This piece closes the round hatch in the top of a drone's hub and leads rain down through the middle, past the electronics. It must come off for access to them.

Heights count from the upper face of the hub's bottom plate, radii from the hub's axis. The top plate lies from 48 to 50 mm, and its hatch has a radius of 85.5. Two ring-shaped boards surround the piece: one from 6 to 8 mm with a bore of radius 43, one from 23 to 24.6 mm with a bore of radius 46. The piece goes in from above, through both. The belly cover below has a floor from -10 to -8.4 mm, with a central hole of radius 34.9 and three 3.4 mm holes at radius 38.5, 120° apart. Screws can be reached from underneath.

It carries only its own weight and the rotors' wash. We need 50 a year, and the top is on show.

Rain must cross the hub without touching the boards, so lid and drain are one piece: a broad rim that curves into an open throat of radius 33. At 50 a year I print it in PA12 powder, with walls of about 1.6 mm, and paint the face on show.

The rim reaches radius 88 and laps the hatch's edge by 2.5 mm. Below it a short spigot of radius 85.2 centres the piece with 0.3 mm to spare. The lap has no seal of its own: water standing on the plate can creep through it and drip from the spigot onto the boards. I keep it out with a bead of silicone grease under the rim, renewed at each fitting. The throat's outside, radius 34.6, passes through the belly cover with the same gap and ends at -13 mm, 3 mm below its underside, so that water drips clear. A throat that ended flush would have no drip edge: water could cross the 0.3 mm gap and cling to the cover.

Three bosses at radius 38.5 start at -7.9 mm, 0.5 mm above the belly cover's floor. Tapping screws of 2.9 mm from below enter their 2.3 mm pilots, so the top shows no screws. The screws bend the cover's thin floor up to the bosses and hold the rim down. Without the gap, the bosses would meet the floor just as the rim meets the top plate, and a print 0.3 mm too tall would leave the rim 0.3 mm proud; with it, such a print still has 0.2 mm to spare. The bosses reach radius 42, which lets them pass the lower board's bore of 43.

CAD program (build123d, mm):

```python
"""Funnel. Its rim lies over the hatch in the top plate, on a bead of silicone grease; three screws from below draw it down."""

import math
from build123d import *

PILOT = {2.2: 1.75, 2.9: 2.3}  # for thread-forming screws in nylon
PLATE_T, FRAME_H = 2, 48
WALL = 1.6
LUG_H = 8
RIM_R, MOUTH_R, THROAT_R, RIM_Z, THROAT_Z = 88, 56.5, 33, 52, 8
FUNNEL_WAIST = (40, 33)
HATCH_R, FUNNEL_SCREW_R, FUNNEL_BOSS_D = 85.5, 38.5, 7  # the flight controller lifts out through the hatch under the funnel
BELLY_Z = -10
THROAT_END = BELLY_Z - 3  # below the belly cover, so that water drips clear
BOSS_GAP = 0.5  # above the cover's floor, which the screws bend up to the bosses
SUB = Mode.SUBTRACT


def sin(angle):
    return math.sin(math.radians(angle))


def cos(angle):
    return math.cos(math.radians(angle))


def polar(r, angle, across=0):
    return r * cos(angle) - across * sin(angle), r * sin(angle) + across * cos(angle)


TOP_Z = FRAME_H + PLATE_T
FUNNEL_SCREWS = [polar(FUNNEL_SCREW_R, 120 * i) for i in range(3)]


def slot_between(a, b, width, mode=Mode.ADD):
    with Locations(((a[0] + b[0]) / 2, (a[1] + b[1]) / 2)):
        SlotCenterToCenter(math.dist(a, b), width, rotation=math.degrees(math.atan2(b[1] - a[1], b[0] - a[0])), mode=mode)


def holes(places, d):
    with Locations(*places):
        Circle(d / 2, mode=SUB)


waist, spigot = (FUNNEL_WAIST[0] + WALL, FUNNEL_WAIST[1] - 0.7), HATCH_R - 0.3
with BuildPart() as part:
    with BuildSketch(Plane.XZ):
        with BuildLine():
            ThreePointArc((MOUTH_R, RIM_Z), FUNNEL_WAIST, (THROAT_R, THROAT_Z))
            Polyline((THROAT_R, THROAT_Z), (THROAT_R, THROAT_END), (THROAT_R + WALL - 0.5, THROAT_END), (THROAT_R + WALL, THROAT_END + 0.5), (THROAT_R + WALL, THROAT_Z))
            ThreePointArc((THROAT_R + WALL, THROAT_Z), waist, (MOUTH_R + 0.7, RIM_Z - WALL))
            Polyline((MOUTH_R + 0.7, RIM_Z - WALL), (spigot - WALL, RIM_Z - WALL), (spigot - WALL, FRAME_H - 2), (spigot - 0.5, FRAME_H - 2), (spigot, FRAME_H - 1), (spigot, TOP_Z),
                     (RIM_R, TOP_Z), (RIM_R, RIM_Z - 1), (RIM_R - 1.5, RIM_Z), (MOUTH_R, RIM_Z))
        make_face()
    revolve(axis=Axis.Z)
    with BuildSketch(Plane.XY.offset(BELLY_Z + WALL + BOSS_GAP)):
        for at in FUNNEL_SCREWS:
            slot_between((0, 0), at, FUNNEL_BOSS_D)
        Circle(THROAT_R + WALL / 2, mode=SUB)
        holes(FUNNEL_SCREWS, PILOT[2.9])
    extrude(amount=LUG_H + 2)

result = part.part
```
